The 12 V output stage of a power supply makes about 8 W in a board area that gets little air. This part carries that heat to the steel floor below.

Given, in mm from the case's lower front left corner (x right, y rear):
- The gap from floor to board underside is 3.2.
- The heat arises at x 27.5–62, y 12.5–34, and in a strip at x 39.5–49, y 4.5–11.5.
- Soldered lead ends stand 1.1 below the board within that area and carry 12 V; the floor is earthed.
- A standoff 4.2 across stands at x 55.5, y 6. Insulating film covers the floor elsewhere and is cut to suit.
- The board is screwed down on top and must not be bent.
- Temperature drop across the part: at most 15 K.
- Quantity: 300,000 a year.

The lead ends call for something soft that flows round them and still insulates. Ceramic-filled silicone of 3 W/mK does both, where a metal block would short the leads.

The sheet is 4 thick for a 3.2 gap, so it is squeezed by 0.8 mm. A 3.5 sheet would load the board less, but its squeeze of 0.3 is less than the sheet's own tolerance: at the usual ±10% a thin piece is 3.15, and the 0.05 of air above it adds 8 × 0.05 / (0.026 × 0.883) ≈ 17 K, which breaks the limit of 15 K. At 4 thick the thinnest piece, 3.6, is still squeezed by 0.4, and that is also what floor and board may be out of flat together before air gets in. In a soft grade, with a modulus of about 0.1 MPa, the thickest, 4.4, is squeezed by 27% and loads the board with 0.27 × 0.1 × 883 ≈ 24 N.

Its outline follows the heat: a field 35.5 × 22.5 with a stem 10.5 × 8 toward the front, which passes the standoff with 3.9 mm to spare. The area is 883 mm², so 8 W causes 8 × 3.2 / (3 × 0.883) ≈ 10 K. Corners have a 1.5 radius, and the piece is cut from sheet on a steel-rule die.

The model, in OpenSCAD:

```openscad
// Gap pad.

$fn = 96;

// leads the output stage's heat into the floor
GAP_PAD_X = [27, 39, 49.5, 62.5];
GAP_PAD_Y = [4, 12, 34.5];
GAP_PAD_T = 4;

// Under the rectifier's MOSFETs, with a stem under the shunts and the ORing switch.
//
// x and y are measured from the case's corner; z = 0 is the floor's upper face.
module gap_pad() {
    x = GAP_PAD_X;
    y = GAP_PAD_Y;
    r = 1.5;

    linear_extrude(GAP_PAD_T)
        // rounds the outer and the inner corners
        offset(r = r) offset(r = -2 * r) offset(delta = r)
            polygon([
                [x[1], y[0]], [x[2], y[0]], [x[2], y[1]], [x[3], y[1]],
                [x[3], y[2]], [x[0], y[2]], [x[0], y[1]], [x[1], y[1]]
            ]);
}

gap_pad();
```
